Design the rear cap of a motor housing, used in two joints of a turntable (100 a year). The datum is the housing's rear face.

- Housing: bore 115.05 mm, outside 132 mm, six M3 on 124 mm, and a 3 mm pin on the same circle.
- Inside, the stator stack ends 10.5 mm from the datum; its windings, 109.4 mm across, come to 4 mm.
- The encoder's reader, 86 mm outside, 38 mm bore, 4 mm thick, lies against the cap and must be centred on the shaft. It has four M3 threads on 79 mm. A disc with a 40 mm bore turns in front of it.
- In one joint a slip ring stands on the cap, 8.5 mm inside the datum: flange 37 mm, three M2.5 on 32 mm, leads out through the middle.
- In the other a 25 mm shaft turns through the middle, and a cam sweeps past 4.75 mm behind the datum.
- Motor and encoder leads leave on one side, 39 to 50 mm from the axis.

The cap centres the encoder's reader on the housing, so the pilot in the housing and the pilot in the reader are milled in one set-up. The outer face follows. 6061 is enough, since the cap carries only the reader and a slip ring.

The outer pilot is a thin ring, 114.9 mm outside and 111.5 mm inside, because it has to slip between housing and windings. It ends 2.5 mm short of the stator stack.

In the middle a tube of 37.95 mm centres the reader, runs 1 mm clear of the turning disc, and ends as the slip ring's seat. Its 26 mm bore passes the leads in one joint, and the 25 mm shaft with 0.5 mm of gap all round in the other. One cap therefore serves both.

The plate is 4 mm thick, with the screws to housing and reader countersunk, which leaves the cam 0.75 mm. A slot 22 mm wide, open at the edge, lets the leads out. The pin hole fixes the cap's angle.

The model, in CadQuery:

```python
"""End cap. The datum, the housing's rear face, is at z = -66; +z points into the housing."""

import math
import cadquery as cq

PITCH = {2: 0.4, 2.5: 0.45, 3: 0.5, 4: 0.7, 5: 0.8, 8: 1}  # M8 is a fine thread, the others are coarse
CLEAR = {2.5: 2.9, 3: 3.4, 4: 4.5, 5: 5.5}
SINK = 2.24  # ISO 10642 head, in diameters
HEAD_ROOM = 0.2  # the slot for the leads is cut this much deeper than the plate
SLIP, WIDE_SLIP = 0.05, 0.15  # a pilot is this much under its bore; a looser one
BOND = 0.05
EDGE, LEAD = 0.3, 0.5  # broken edge, lead-in
PEG_LOOSE = 3.03
CORE_R = 4
MOTOR_OD = 115
PEG_ANGLE = 90
HOUSING_TAIL_D = 132
HOUSING_END = -66
CAP_T, CAP_PCD, CAP_SPIGOT_BORE, CAP_TUBE_D, CAP_BORE, CAP_EDGE = 4, 124, 111.5, 38, 26, 1.5
CAP_SLOT_W, CAP_SLOT_FROM = 22, 23
CAP_TUBE_Z, CAP_PILOT_Z = -57.5, -58  # the slip ring's seat; the pilot stays short of the stator, whose stack varies
CAP_Z, CAP_SPIGOT_D = HOUSING_END - CAP_T, MOTOR_OD + BOND - WIDE_SLIP
READER_PCD = 79
RING_PCD = 32


def polar(r, angle):
    return r * math.cos(math.radians(angle)), r * math.sin(math.radians(angle))


def circle_of(pcd, count, start=0):
    return [polar(pcd / 2, start + k * 360 / count) for k in range(count)]


CAP_SCREWS = circle_of(CAP_PCD, 6)
READER_SCREWS = circle_of(READER_PCD, 4, 45)
RING_SCREWS = circle_of(RING_PCD, 3, 90)
CAP_PEG = polar(CAP_PCD / 2, PEG_ANGLE)
TAP_D, TAP_DEPTH = 2.5, 6.5


def disc(d, z0, z1):
    return cq.Workplane("XY", origin=(0, 0, z0)).circle(d / 2).extrude(z1 - z0)


plate = disc(HOUSING_TAIL_D, CAP_Z, HOUSING_END).faces("<Z").edges().chamfer(EDGE)
spigot = (
    disc(CAP_SPIGOT_D, HOUSING_END, CAP_PILOT_Z)
    .faces(">Z").edges().chamfer(LEAD)
    .cut(disc(CAP_SPIGOT_BORE, HOUSING_END, CAP_PILOT_Z))
)
tube = disc(CAP_TUBE_D - SLIP, HOUSING_END, CAP_TUBE_Z).faces(">Z").edges().chamfer(LEAD)

cap = (
    plate.union(spigot).union(tube)
    .cut(disc(CAP_BORE, CAP_Z, CAP_TUBE_Z))
    .faces("<Z").edges(cq.selectors.RadiusNthSelector(0)).chamfer(CAP_EDGE)
)

cap = (
    cap.faces("<Z").workplane(origin=(0, 0, CAP_Z))
    .pushPoints(CAP_SCREWS + READER_SCREWS)
    .cskHole(CLEAR[3], SINK * 3, 90)
)

# threaded holes; the tap drill goes two pitches deeper
cap = (
    cap.faces(">Z").workplane(origin=(0, 0, CAP_TUBE_Z))
    .pushPoints(RING_SCREWS)
    .cboreHole(TAP_D - PITCH[TAP_D], TAP_D, TAP_DEPTH, depth=TAP_DEPTH + 2 * PITCH[TAP_D])
)

cap = (
    cap.faces(">Z").workplane(origin=(0, 0, CAP_TUBE_Z))
    .pushPoints([CAP_PEG])
    .hole(PEG_LOOSE)
)

# motor and encoder leads
slot = (
    cq.Workplane("XY", origin=(0, -CAP_SLOT_FROM - HOUSING_TAIL_D / 4, CAP_Z))
    .rect(CAP_SLOT_W, HOUSING_TAIL_D / 2)
    .extrude(CAP_T + HEAD_ROOM)
    .edges("|Z").fillet(CORE_R + LEAD)
)

result = cap.cut(slot)
```
